- Sealed skin of a sloping key panel on a laboratory heater; liquids must not pass it. Datum: middle of the display, x across, y up the slope.
- Lies in a recess 0.2 mm deep and 85.4 wide, from y 21.2 down to −48.7, whose foot is bowed to a radius of 220 and whose corners are rounded to 3.2 above and 8.2 below.
- Covers a clear pane, 67×13.6, at the datum; the display is read through it.
- Covers six switch stems, 3.5 across, at (−18,−13.5), (−32.5,−24.5), (−3.5,−24.5), (−18,−35.5), (12.5,−18) and (30.5,−18). Each stands in a dish 15 across, 0.1 below the skin, and moves 0.25.
- A switch takes 1.6 N; finger force in all stays within 5 N.
- Wiped daily with 70% ethanol. 3,000 a year.

One unbroken film leaves no edge at a key for liquid to enter. Polyester stands ethanol and repeated bending, and adhesive-backed sheet is cut on a steel-rule die.

The film is 0.125 mm thick, so with its adhesive it can lie below the recess's edge, where a cloth does not catch it. To work a switch it must sink 0.1 + 0.25 = 0.35 mm over a 15 mm dish. I estimate 1.5 N for that, or 3 N under a broad fingertip, which leaves room for the switch within 5 N; this is to be tested. A film twice as thick would be eight times as stiff in bending.

The outline follows the recess with 0.2 mm of play: 85 mm wide, 69.5 mm high, corners of 3 and 8 mm. It has no holes, as the film is clear over the pane.

The part in FreeCAD (millimetres):

```python
"""Overlay. One unbroken polyester film, glued down everywhere but over the keys' dishes and the window."""

import math

import FreeCAD as App
import Part
from FreeCAD import Vector

OVERLAY_W = 85
OVERLAY_TOP = 21
OVERLAY_FOOT = -48.5
OVERLAY_ARC = 220
FILM = 0.125


def overlay_outline():
    x = OVERLAY_W / 2
    foot_r = 8
    top_r = 3

    # foot corner: a round tangent to the side and to the inside of the foot arc
    arc_centre = Vector(0, OVERLAY_FOOT + OVERLAY_ARC, 0)
    cx = x - foot_r
    cy = arc_centre.y - math.sqrt((OVERLAY_ARC - foot_r) ** 2 - cx ** 2)
    centre = Vector(cx, cy, 0)
    out = (centre - arc_centre).normalize()
    foot_end = arc_centre + out * OVERLAY_ARC
    foot_mid = centre + (out + Vector(1, 0, 0)).normalize() * foot_r
    side_low = Vector(x, cy, 0)

    # top corner
    side_high = Vector(x, OVERLAY_TOP - top_r, 0)
    inset = top_r * (1 - math.sqrt(0.5))
    top_mid = Vector(x - inset, OVERLAY_TOP - inset, 0)
    top_end = Vector(x - top_r, OVERLAY_TOP, 0)

    def left(v):
        return Vector(-v.x, v.y, v.z)

    edges = [
        Part.Arc(left(foot_end), Vector(0, OVERLAY_FOOT, 0), foot_end).toShape(),
        Part.Arc(foot_end, foot_mid, side_low).toShape(),
        Part.LineSegment(side_low, side_high).toShape(),
        Part.Arc(side_high, top_mid, top_end).toShape(),
        Part.LineSegment(top_end, left(top_end)).toShape(),
        Part.Arc(left(top_end), left(top_mid), left(side_high)).toShape(),
        Part.LineSegment(left(side_high), left(side_low)).toShape(),
        Part.Arc(left(side_low), left(foot_mid), left(foot_end)).toShape(),
    ]
    return Part.Face(Part.Wire(edges))


result = overlay_outline().extrude(Vector(0, 0, FILM))
Part.show(result)
```
